The exhaust manifold of a model car engine pushes onto a short stub and is held by springs. This part seals the joint and lets the pipe shake without wearing the metal.

Lengths are along the stub from the cylinder's axis:
- Stub: 14 mm diameter from 24.8 to 31.3 mm, with its end at 31.5 mm. Behind it lies a groove of 12.8 mm diameter from 22.5 to 24.7 mm, then a 16 mm shoulder.
- Manifold: a socket of 16 mm bore, pushed on from the open end.
- The part must stay on the stub when the manifold is pulled off.
- Stub at up to about 180 °C, with oily exhaust and constant vibration.
- Fitted by hand, without tools or glue.
- 5,000 a year.

Silicone stands 180 °C and stretches enough to go on by hand, so one moulded sleeve does the job.

Its bore is 0.4 mm smaller than the stub all along, and an inward lip drops into the 12.8 mm groove. That lip holds the sleeve when the manifold comes off. Over the stub the wall is 1.2 mm. Stretched from 13.6 to 14 mm inside, the 16 mm outside grows to about 16.3 mm, so the socket squeezes it as it goes on.

At the inner end the outside steps up to 16.6 mm over a short cone, which the socket's mouth wedges against as the springs pull. The open end is rounded down to 15 mm to lead the socket on. The shape strips off a plain stepped core. How long it lasts in hot exhaust needs a running test.

CAD program (CadQuery, mm):

```python
"""Exhaust gasket."""

import cadquery as cq

EXHAUST_END = 31.5
STUB = [(12.8, 22.5), (12.8, 24.7), (14, 24.8)]  # 1/8 car manifold, 14 mm
GASKET = [(16.6, 22.6), (16.6, 25), (16, 25.5), (16, EXHAUST_END - 0.5)]

outside = [(d / 2, z) for d, z in GASKET]
bore = [((d - 0.4) / 2, z) for d, z in (*STUB, (STUB[2][0], EXHAUST_END))]

gasket = (
    cq.Workplane("XZ")
    .moveTo(0, GASKET[0][1])
    .polyline(outside, includeCurrent=True)
    .tangentArcPoint((15 / 2, EXHAUST_END), relative=False)
    .lineTo(0, EXHAUST_END)
    .close()
    .revolve(360, (0, 0, 0), (0, 1, 0))
)

stub = (
    cq.Workplane("XZ")
    .polyline([(0, STUB[0][1]), *bore, (0, EXHAUST_END)])
    .close()
    .revolve(360, (0, 0, 0), (0, 1, 0))
)

result = gasket.cut(stub)
```
